- Half of the fixed blade row under a turbopump's first rotor disc. It passes gas downward and hinders its return.
- The rotor is already in place, in one piece, when the row is fitted. Its hub between the discs is 70 mm across.
- Heights are from the ring that the row rests on. That ring's bore is 218 mm; the ring above has the same bore and centres the row in a 224 mm recess.
- Rotor blades: those above start at 10.75 mm and reach from 44 to 108 mm radius; those below end at −1.25. Both turn clockwise from above, with their upper edges leading.
- Load: its own weight, the rings' grip and the push of venting air.
- High vacuum and process gas.
- Two per pump, 1,200 a year.

A closed ring could not pass over the discs, so the row comes as two halves pushed in from the sides. The cut runs between blades and leaves 0.3 mm between the halves.

Each half has eight blades, 9.5 mm high, which leaves 1.25 mm to the rotor above and below. They lean against the rotor's blades, at about 40° at the root and 17° at the tip.

A solid outer rim, from 109 to 111.9 mm radius, gives the rings something to grip without loading the blades. The blades in turn carry the inner ring. Its inner edge is 2 mm thick and ends 1.5 mm from the spinning hub, which narrows the way back for gas.

Nothing here spins, so 6061-T6 is strong enough. The row is turned, its twisted blades are milled on five axes, and a wire then splits it. Blade edges end in 0.4 mm lands.

The part in CadQuery (millimetres):

```python
"""Inlet stator half."""

from math import radians, tan
import cadquery as cq

STATOR, ROOT, COUNT, SPAN = 9.5, 44, 16, 16
TIP_R = 108
TIP_GAP = 1
HUB_R = 35
BLADE_FLATS, BLADE_LAND = (1.7, 1.1), 0.4  # a blade's edge: its flat in the disc's face at root and tip, and the land across it
RIM_R = 112
STATOR_BORE_R = HUB_R + 1.5
SPLIT = 0.3


def half_section(*corners):
    """The half section of a round piece, from (radius, z) corners."""
    return cq.Workplane("XZ").polyline(corners).close()


def groove(r, root, start, width):
    return [(r, start), (root, start), (root, start + width), (r, start + width)]


def blade(height, tip, hand):  # the cutter leaves its radius as a fillet at the root
    """A twisted blade, steep at the root and flat at the tip; hand 1 leads with its upper edge when it turns clockwise from above."""
    sections = []
    for r, flat in zip((ROOT - 2, tip + 1), BLADE_FLATS):
        reach = r * tan(radians(SPAN / 2))
        lower_edge = [(hand * y, z) for y, z in ((reach - flat, 0), (reach, 0), (reach, BLADE_LAND))][::hand]
        upper_edge = [(-y, height - z) for y, z in lower_edge]
        sections.append(cq.Workplane("YZ", origin=(r, 0, 0)).polyline(lower_edge + upper_edge).close().val())
    envelope = cq.Workplane("XY").cylinder(3 * height, tip).rotate((0, 0, 0), (0, 0, 1), 180)
    return cq.Workplane(obj=cq.Solid.makeLoft(sections, True)).intersect(envelope)


def stator_section(rim):
    """A thin web narrows the way back between the blade ring and the rotor's hub."""
    return half_section((STATOR_BORE_R, 0), (rim, 0), (rim, STATOR), (ROOT - 4, STATOR), (ROOT - 6, 2), (STATOR_BORE_R, 2))


rim = TIP_R + TIP_GAP
half = stator_section(ROOT).revolve(180, (0, 0, 0), (0, 1, 0))
one = blade(STATOR, rim + 1, -1)
for i in range(COUNT // 2):
    half = half.union(one.rotate((0, 0, 0), (0, 0, 1), (i + 0.5) * 360 / COUNT))
half = half.union(half_section(*groove(RIM_R - 0.1, rim, 0, STATOR)).revolve(180, (0, 0, 0), (0, 1, 0)))
half = half.cut(cq.Workplane("XY").box(2 * RIM_R, SPLIT, 3 * STATOR))

result = half
```
